- Collects smoke over burning moxa (35 W) and carries the removable applicator. 100 a year.
- Datum: applicator's seat, z = 0, up positive; angles about the axis.
- Above: insulating ring at z = 63, 36 mm bore; four M4 screws on a 57 mm circle at 45° reach 10 mm in.
- Applicator: three studs on an 87 mm circle at 95°, 252° and 335° (heads 7, shanks 4, 6 mm under the head) lock by a 10° turn. Also on that circle: six 8 x 3 mm magnets from 0°, and M6 ball plungers at 136° and 316°.
- Its cup: 59.7 mm collar up to z = 15, with a tar gutter of 40 to 52 mm diameter, top at z = 9.
- Smoke outlet: M16 x 1.5 at 180°, z = 41.
- Contact, 12 x 6.4 mm: 39.5 mm out at 28°. M4 cut-out: 42 mm out at 78°.
- Two 13 mm sight lines: 40 mm out at 152° and 208°, leaning 10°.
- Cover round it: 99 mm bore.

Heat, tar and threads call for metal. I turn it from 6061 bar, mill the rest and anodise it against the tar. Aluminium also spreads the heat to the cut-out.

The body is 68 mm across with a 38 mm flue. Its 15 mm wall is there for the threads: M4 from above, and 12 mm of M16 for the outlet, which seats on a flat 31 mm from the axis. A shallow boss centres the insulating ring.

Below, a 60 mm socket takes the cup's collar. A groove in its roof leaves a lip of 45 to 48 mm diameter pointing down. Tar runs to that edge and drips into the gutter.

The flange is 98 mm across, 0.5 mm clear of the cover. At 5.8 mm thick it leaves the studs 0.2 mm of play. The stud heads enter 7.6 mm holes with flared mouths, then slide along 4.4 mm slots. Magnets sit in 3 mm deep pockets.

The model, in OpenSCAD:

```openscad
// Burner chamber. Here z = 0 lies 73 mm above the applicator's seat, which is at TOWER_Z.

$fn = 96;
eps = 0.01;

LEAD = 0.5;

function spaced(count, first = 0) = [for (k = [0 : count - 1]) first + 360 * k / count];

TOWER_X = 121;
TOWER_Z = -73;
BRACKET_T = 5;
INSULATOR_T = 5;
INSULATOR_BORE = 36;
CHAMBER_D = 68;
CHAMBER_TOP = -BRACKET_T - INSULATOR_T;
CHAMBER_LID = 2;
FLUE_D = 38;
CUP_RIM = 60;
DRIP_D = 45;
DRIP_Z = TOWER_Z + 12;
DRIP_H = 4;
GUTTER_W = 6;
IGNITER_ANGLE = 28;
CHAMBER_SCREWS_D = 57;
CHAMBER_THREAD = 11.5;
BAYONET_D = 87;
BAYONET_T = 5.8;
BAYONET_TURN = 10;
BAYONET_SLOT_W = 4.4;
STUD_ANGLES = [95, 252, 335];
KEYHOLE_D = 7.6;
KEYHOLE_MOUTH = 9;
MAGNET_POCKET = 8.1;
MAGNET_H = 3;
PLUNGER_D = 6;
CONTACT_SIZE = [12, 6.4];
CONTACT_D = 79;
THERMOSTAT_D = 84;  // among the magnets, it opens the igniter's feed at 75 C
THERMOSTAT_ANGLE = 78;
THERMOSTAT_HOLE = 4;
HOSE_Z = -32;
SENSOR_X = 75;
SENSOR_Y = 24.5;
SENSOR_LEAN = 10;
SIGHT_D = 13;
SENSOR_AIM = atan2(SENSOR_Y, TOWER_X - SENSOR_X);
TRAP_THREAD = 16;
TRAP_NECK = 12;
TRAP_FACE = 25;

// Places on a bolt circle.
module circle_of(d, angles, z) {
    for (a = angles) rotate(a) translate([d / 2, 0, z]) children();
}

function toward(at, to, by) = at + by * (to - at) / norm(to - at);

// Half the section of a round piece, from corners [diameter, z] or [diameter, z, chamfer].
module half_section(points) {
    n = len(points);
    flat = [for (p = points) [p[0] / 2, p[1]]];
    polygon([for (k = [0 : n - 1]) each
        len(points[k]) > 2
            ? [toward(flat[k], flat[(k + n - 1) % n], points[k][2]),
               toward(flat[k], flat[(k + 1) % n], points[k][2])]
            : [flat[k]]]);
}

// A blind thread with its tap hole, down from z = 0.
module tapped(d, pitch, depth) {
    core = d - pitch;
    end = -depth - 2 * pitch;
    rotate_extrude()
        half_section([[0, eps], [d, eps], [d, -depth], [core, -depth], [core, end], [0, end - 0.3 * core]]);
}

// A hole through the bayonet flange, up from its underside.
module flange_hole(d) {
    translate([0, 0, -eps]) cylinder(d = d, h = BAYONET_T + 2 * eps);
}

module contact_slot() {
    hull()
        for (s = [-1, 1])
            translate([0, s * (CONTACT_SIZE[0] - CONTACT_SIZE[1]) / 2, 0]) flange_hole(CONTACT_SIZE[1]);
}

module keyhole() {
    flange_hole(KEYHOLE_D);
    translate([0, 0, -eps])
        cylinder(d1 = KEYHOLE_MOUTH + 2 * eps, d2 = KEYHOLE_D, h = (KEYHOLE_MOUTH - KEYHOLE_D) / 2 + eps);
}

module bayonet_slot(angle) {
    rotate(angle) translate([0, 0, TOWER_Z - eps])
        rotate_extrude(angle = BAYONET_TURN)
            translate([(BAYONET_D - BAYONET_SLOT_W) / 2, 0])
                square([BAYONET_SLOT_W, BAYONET_T + 2 * eps]);
    circle_of(BAYONET_D, [angle, angle + BAYONET_TURN], TOWER_Z) flange_hole(BAYONET_SLOT_W);
}

module sights() {
    for (s = [-1, 1])
        translate([SENSOR_X - TOWER_X, s * SENSOR_Y, -BRACKET_T])
            rotate(-s * SENSOR_AIM)
                rotate([0, -SENSOR_LEAN, 0])
                    translate([0, 0, (TOWER_Z + BRACKET_T) / cos(SENSOR_LEAN) - 2])
                        cylinder(d = SIGHT_D, h = BAYONET_T + 4);
}

module trap_port() {
    translate([-FLUE_D / 2 - TRAP_NECK, 0, HOSE_Z]) rotate([0, -90, 0]) {
        cylinder(d = TRAP_FACE, h = 5);
        translate([0, 0, -TRAP_NECK - 3]) cylinder(d = TRAP_THREAD, h = TRAP_NECK + 3 + eps);
    }
}

module chamber_blank() {
    ledge = TOWER_Z + BAYONET_T;
    roof = CHAMBER_TOP - CHAMBER_LID;
    pilot = INSULATOR_BORE - 0.2;
    rotate_extrude() difference() {
        half_section([
            [0, CHAMBER_TOP + 2], [pilot, CHAMBER_TOP + 2, LEAD], [pilot, CHAMBER_TOP],
            [CHAMBER_D, CHAMBER_TOP, LEAD], [CHAMBER_D, ledge],
            [98, ledge, LEAD], [98, TOWER_Z],
            [CUP_RIM, TOWER_Z, 2], [CUP_RIM, DRIP_Z],
            [DRIP_D, DRIP_Z], [FLUE_D, DRIP_Z + 15], [FLUE_D, roof], [0, roof]
        ]);
        // gutter around the drip edge
        translate([CUP_RIM / 2 - GUTTER_W, DRIP_Z - eps]) square([GUTTER_W, DRIP_H + eps]);
    }
}

difference() {
    chamber_blank();
    circle_of(CHAMBER_SCREWS_D, spaced(4, 45), CHAMBER_TOP) tapped(4, 0.7, CHAMBER_THREAD);
    circle_of(BAYONET_D, spaced(6), TOWER_Z)
        translate([0, 0, -eps]) cylinder(d = MAGNET_POCKET, h = MAGNET_H + eps);
    sights();
    circle_of(BAYONET_D, spaced(2, 136), TOWER_Z) flange_hole(PLUNGER_D);
    circle_of(THERMOSTAT_D, [THERMOSTAT_ANGLE], TOWER_Z) flange_hole(THERMOSTAT_HOLE);
    circle_of(CONTACT_D, [IGNITER_ANGLE], TOWER_Z) contact_slot();
    rotate(BAYONET_TURN) circle_of(BAYONET_D, STUD_ANGLES, TOWER_Z) keyhole();
    for (angle = STUD_ANGLES) bayonet_slot(angle);
    trap_port();
}
```
